Two doors of a vending machine meet side by side, and only the right one has a lock. This part sits on the left door's free edge, so that the shut right door holds the left one too. x runs right from the left door's edge face, y back from the door fronts, z up from the doors' lower edges.

- The left door's edge face is flat steel, 69 deep and 1,854 high.
- The right door's edge is a 1.2 mm flange at x 3 to 4.2 that ends at y 30. It must land on this part.
- Lock parts begin at x 14.5 in front of y 25, and at x 18 behind it.
- Someone may pull the left door with 500 N; take it on any 100 mm of the height.
- Indoor use, visible when the doors are open.
- 300 a year.

An angle does this job: one leg lies on the left door's edge, and the other reaches behind the right door's flange. I bend it from 1.5 mm DC01, weld it to the door and powder-coat the two together.

The reaching leg has its front face at y 30, exactly where the flange ends. It is 14 mm wide, which covers the flange by almost 10 mm and ends 4 mm short of the lock parts behind y 25. With an inside radius of 1.5 mm the bend ends at x 3, so the flange lands on flat metal. The other leg is 25 mm deep, enough for a row of welds.

The flange presses 2.85 mm from the middle of the welded leg. 500 N on 100 mm of length then gives 38 MPa, far below the steel's yield. The angle is 1,819 mm long, nearly the doors' full height, so a pull anywhere is met close by.

CAD program (FreeCAD, mm):

```python
"""Door lip, drawn in its place on the machine: x runs from the machine's left side, y back from the door fronts, z up from the floor.
The left door's edge face is at x 893.5, and the doors' lower edges are at z 136."""

import math
import FreeCAD as App
import Part
from FreeCAD import Vector

HEIGHT = 1990
BASE_TOP = 133
GAP, SEAM = 3, 895
DOOR_LOW = BASE_TOP + GAP
MAIN_R = SEAM - GAP / 2
LIP_Y = 30


def bent(x, y, z, width, high, t, r):
    """Section of an angle with its outside corner at x, y; the inside radius is r."""
    setback = r + t
    middle = Vector(x + setback, y + setback, z)
    diagonal = Vector(-math.sqrt(0.5), -math.sqrt(0.5), 0)
    a = Vector(x, y + width, z)
    b = Vector(x, y + setback, z)
    c = Vector(x + setback, y, z)
    d = Vector(x + high, y, z)
    e = Vector(x + high, y + t, z)
    f = Vector(x + setback, y + t, z)
    g = Vector(x + t, y + setback, z)
    h = Vector(x + t, y + width, z)
    edges = [
        Part.LineSegment(a, b).toShape(),
        Part.Arc(b, middle + diagonal * setback, c).toShape(),
        Part.LineSegment(c, d).toShape(),
        Part.LineSegment(d, e).toShape(),
        Part.LineSegment(e, f).toShape(),
        Part.Arc(f, middle + diagonal * r, g).toShape(),
        Part.LineSegment(g, h).toShape(),
        Part.LineSegment(h, a).toShape(),
    ]
    return Part.Face(Part.Wire(edges))


low, top = DOOR_LOW + 20, HEIGHT - 15
section = bent(MAIN_R, LIP_Y, low, width=25, high=14, t=1.5, r=1.5)

result = section.extrude(Vector(0, 0, top - low))
Part.show(result)
```
